Beside the lower flange of a crane's beam, a clamp needs something to stand on. The flange is 102 mm wide and 9.3 thick, but may be rolled as thin as 8.3; it lies on a flat seat 220 mm wide and 381 long. Two M12 bolts, 292 mm apart and 70 from the beam's centre line, pass through seat, this part and the clamp above. The clamp presses on this part's outer edge with about 9 kN a bolt and must always press harder on the flange. The part also sets the beam square on its seat. It gets wet; 2,000 a year.

Its height decides whether the clamp works. At 8 mm it is lower than the thinnest flange, so the clamp touches even that flange and tips slightly outward onto this strip's outer edge. The margin is only 0.3 mm, and plate sold as 8 mm may be rolled thicker than that allows; the clamp would then stand on this strip and leave a thin flange loose. The drawing must therefore limit the thickness to 8.1 mm at most, and each plate must be measured before it is cut.

The strip is 58 mm wide. With its outer edge flush with the seat, its inner edge lies 1 mm from the flange. The bolts' play in its 13.5 mm holes and in the seat lets it be pushed up to the flange before tightening, and 373 mm of straight edge then squares the beam.

The outer edge is 40 mm from the bolts, which gives the clamp its long arm. I laser cut it from S355 plate, holes and outline together, and zinc plate it against the wet.

The part in OpenSCAD (millimetres):

```openscad
// Clamp heel. A packing strip on the clamp's bolts; its inner edge keeps the beam square on the seat.
// The origin is under the middle of its outer edge; the beam lies towards -y.

$fn = 96;

HEAD_L = 381;
HEAD_W = 220;
CORNER_R = 4;
BOLT_GRID = [292, 140];
BOLT_HOLE = 13.5;  // M12 class 8.8 at 70 Nm
BOLT_INSET = (HEAD_W - BOLT_GRID[1]) / 2;
HEEL_W = 58;
HEEL_T = 8;  // thinner than the thinnest rolled flange, which so takes two thirds of the bolts' force
width = HEEL_W;
thickness = HEEL_T;
eps = 0.01;

module strip() {
    difference() {
        linear_extrude(thickness)
            translate([0, -width / 2])
                offset(r = CORNER_R)
                    square([HEAD_L - 2 * CORNER_R, width - 2 * CORNER_R], center = true);

        for (x = [-1, 1] * BOLT_GRID[0] / 2)
            translate([x, -BOLT_INSET, -eps])
                cylinder(d = BOLT_HOLE, h = thickness + 2 * eps);
    }
}

strip();
```
